An electronic pipette finds its zero with a reflective sensor, which needs a bright target on the tail of the motor's lead screw. The tail is 3.5 mm across and slides without turning, from 2.5 mm below zero to 14 mm above; at zero the sensor looks at a point 4.5 mm below the tail's end, from 5 mm off the axis, and it must see the target 1 mm away from there down to the lowest position, and lose it as soon as the screw rises. A battery stands 6 mm behind the axis, and 9 mm stay free over the tail's end at the top of the stroke; make 5,000 a year.

One edge has to mark zero, so its height on the screw is what counts. The part is a cap with a seat 4.5 mm deep: pushed on until its roof meets the tail's end, it puts its lower edge level with the sensor at zero, with no gauge or adjustment.

It is 8 mm across, which gives the 1 mm gap to the sensor and leaves 2 mm to the battery. Being round, it can go on at any angle. It is 6 mm high; at the lowest position the sensor looks 2.5 mm above the edge, so 3.5 mm of target remain.

I mould it in white acetal, which reflects without paint. The seat is 3.42 mm, 0.08 mm tight on the tail, a stretch of 0.08 / 3.42 = 2.3% that acetal bears, so it needs no glue or screw. The mouth widens to 4 mm to find the tail. The outside tapers slightly to leave the mould.

The part in CadQuery (millimetres):

```python
"""Home flag. A white cap, pressed on the tail of the lead screw."""

import cadquery as cq

LEAD_D = 3.5
FLAG_D = 8
FLAG_H = 6
FLAG_SEAT = 4.5


def turned(*points):
    """A profile of (r, z) points, revolved about Z."""
    return cq.Workplane("XZ").polyline(points).close().revolve(360, (0, 0), (0, 1))


r, seat = FLAG_D / 2, LEAD_D / 2 - 0.04

result = turned((seat + 0.3, 0), (r, 0), (r - 0.08, FLAG_H), (0, FLAG_H), (0, FLAG_SEAT), (seat, FLAG_SEAT), (seat, 0.5))
```
